Two upright legs of a robot's elbow, each 18 mm thick and 48 mm wide, must be tied together by a bar that also carries a vertical pivot. From the pivot's axis, the legs' middles lie 121 mm to one side and 79 mm to the other. Each leg's end has two M8 threads, 26 mm apart across the bar, and a 6 mm dowel between them that stands 8 mm proud. These ends lie 16 mm below the bar's top plane, and a link swings 2 mm above that plane. The pivot is a hollow 15 mm pin that enters 5.5 mm and is drawn down by an M8 screw. Allow for a pull of 850 N along the bar, 11 mm above the top plane. The wrist uses the same bar: ten a year.

With a link passing 2 mm overhead, nothing may stand up from the bar. The M8 heads are therefore sunk 8.5 mm, which leaves 7.5 mm of steel under them.

The bar is milled from mild steel, 218 x 48 x 18 mm. Its ends are rebated 2 mm over the legs' 18 mm, so the full thickness drops in between the legs and sets their spacing, while the top stays at its plane. The dowels fix each leg across the bar.

The pivot's pin sits in a 15 mm socket 6 mm deep. It ends 0.5 mm off the floor, so the screw clamps the stack above and not the pin's end. Below it, 12 mm of M8 thread remains.

The load is light for this section: 850 N x 20 mm = 17 N m, and with the socket's width taken off, 17,000 / 1,782 = 10 MPa. The thickness comes from thread and screw heads.

CAD program (CadQuery, mm):

```python
"""Post bar. Joins the two legs of the elbow post, or of the wrist post, and carries the upright pivot. The pivot's axis is x = y = 0, and the bar's top plane is z = 18."""

import cadquery as cq

LEAD_IN = 0.5
SLIP = 0.02  # between a dowel and the hole that it slides into
CLEAR = {3: 3.4, 4: 4.5, 5: 5.5, 6: 6.6, 8: 9, 10: 11, 12: 13.5}
COUNTERBORE = {5: (10, 5.5), 6: (11, 7), 8: (15, 8.5), 10: (18, 11), 12: (20, 15)}
DOWEL_D, DOWEL_LONG = 6, 16  # pressed into one piece, a sliding fit in the other
DOWEL_FREE = DOWEL_D + SLIP
ROD_BEARING = (15, 35, 15.9, 21.4)  # 3202, the pivot's bearing: its bore gives the pin's diameter
THICK, GAP = 18, 2  # a link, and the air between two
LAYER = THICK + GAP
CRANK_AT = -10
FAR_LEG_AT = CRANK_AT + 4 * LAYER
LEG_WIDE = 48
LEG_SCREWS = (-13, 13)
BAR_REBATE = 2
SLEEVE_SEAT = 6
HALF = 150
NEAR_LEG_AT = -HALF + LAYER
ROD_PIN = (ROD_BEARING[0], 28, 2, 8, 16)


def seat(work, d, depth):
    """A bore that fits, with its lead-in."""
    return work.cskHole(d, d + 2 * LEAD_IN, 90, depth=depth)


def dowel_hole(work, d, depth=DOWEL_LONG / 2):
    """For a dowel that goes in so deep."""
    return seat(work, d, depth + 1.5)


POST_BAR_SCREWS = [(x, y + THICK / 2) for y in (NEAR_LEG_AT, FAR_LEG_AT) for x in LEG_SCREWS]
POST_BAR_DOWELS = [(0, y + THICK / 2) for y in (NEAR_LEG_AT, FAR_LEG_AT)]

top = cq.Workplane("XY", origin=(0, 0, THICK))
underside = cq.Workplane(cq.Plane(origin=(0, 0, BAR_REBATE), xDir=(-1, 0, 0), normal=(0, 0, -1)))

rebates = (
    cq.Workplane("XY")
    .pushPoints([(0, NEAR_LEG_AT), (0, FAR_LEG_AT)])
    .box(LEG_WIDE, THICK, BAR_REBATE, centered=(True, False, False))
)
bar = (
    cq.Workplane("XY", origin=(0, NEAR_LEG_AT, 0))
    .box(LEG_WIDE, FAR_LEG_AT + THICK - NEAR_LEG_AT, THICK, centered=(True, False, False))
    .cut(rebates)
)
bar = bar.copyWorkplane(top).pushPoints(POST_BAR_SCREWS).cboreHole(CLEAR[8], *COUNTERBORE[8])
bar = dowel_hole(bar.copyWorkplane(underside).pushPoints(POST_BAR_DOWELS), DOWEL_FREE)
bar = seat(bar.copyWorkplane(top).pushPoints([(0, 0)]), ROD_PIN[0], SLEEVE_SEAT)
bar = bar.copyWorkplane(top).pushPoints([(0, 0)]).hole(8)

result = bar
```
